- Sits on the rear end of a hollow motor shaft in a robot joint and links it to a holding brake.
- Datum: the shaft's end; plus is beyond it. The shaft is 24 mm outside and 19 mm inside, with its last 18 mm free.
- Brake disc: 2 mm thick, between -4.7 and -2.7, sliding on four flats. Its hole is 28.1 mm across flats with 31.1 mm round corners. The brake's body has a 32 mm bore.
- Encoder ring: 27.49 mm bore, 4 mm wide, from 1 to 5, fitted after the brake.
- A 17 x 23 x 4 mm bearing, also from 1 to 5, carries a 17 mm tube that runs through the shaft at another speed.
- Brake torque 2 N m; 3,030 rev/min; 90 a year.

Four things share 17 mm of length, so each gets its own step. The first 12 mm are pressed on the shaft with 0.03 mm of interference. By my estimate that holds about 30 N m, far above the brake's 2, so no key has to weaken a shaft wall of 2.5 mm.

The body is 31 mm round with four milled flats, 28 mm across, which leave the disc 0.1 mm of play to float.

The head is 27.5 mm, smaller than the flats, because the disc has to slide over it before the encoder ring goes on. It is ground, as the ring is a light press fit. Inside it is the bearing's 23 mm seat, behind a lip whose 20 mm bore clears the turning tube by 1.5 mm all round.

C45 is turned easily and keeps its flats under the disc's knocking.

CAD program (CadQuery, mm):

```python
"""Large brake hub. The shaft's end, the brief's datum, lies at z = 46, and plus is +z."""

import math
import cadquery as cq

RETAINER = 0.02
HUB_FIT = 0.03

# A joint lies along z, with its output at -z
face = 72
output_t, spline_l, ring_l, brim_t, flange_t = 10, 12, 18, 3, 7
stack_l = 26
shaft_end = 24
tube = (17, 15)
tail_bearing = (17, 23, 4)
hub_d, hub_flats, hub_l = 31, 28, 12
rear_t = 7
pillar = 25
code_l = 4

spline = output_t - face
ring = spline + spline_l
brim = ring + ring_l
flange = brim + brim_t
ledge = flange + flange_t
stack = ledge + 9
stack_end = stack + stack_l
rear = stack_end + 7
brake = rear + rear_t
reader = brake + pillar
tail = reader - 1 - tail_bearing[2]
hub_head = hub_flats - 0.5
motor_code = reader - 1 - code_l


def broken(points, *corners, size):
    """The outline with a chamfer at each corner whose number is given."""
    out = []
    for k, p in enumerate(points):
        near = (points[k - 1], points[(k + 1) % len(points)])
        out += [tuple(p[i] + (q[i] - p[i]) * size / math.dist(p, q) for i in (0, 1)) for q in near] if k in corners else [p]
    return out


def brake_hub_profile():
    """It is pressed on the shaft's end. Its head carries the motor's code ring, and holds the bearing of the cable tube."""
    bore, land, seat, head = (shaft_end - HUB_FIT) / 2, tube[0] / 2 + 1.5, (tail_bearing[1] + RETAINER) / 2, hub_head / 2
    start, end = tail - 1 - hub_l, reader - 1
    return broken([(bore, start), (hub_d / 2, start), (hub_d / 2, motor_code), (head, motor_code), (head, end), (seat, end), (seat, tail), (land, tail), (land, tail - 1), (bore, tail - 1)],
                  0, 4, 5, size=0.3)


flats = (
    cq.Workplane("XY")
    .workplane(offset=rear)
    .rect(hub_flats, hub_flats)
    .extrude(reader - rear)
)

hub = (
    cq.Workplane("XZ")
    .polyline(brake_hub_profile())
    .close()
    .revolve(360, (0, 0, 0), (0, 1, 0))
    .intersect(flats)
)

result = hub
```
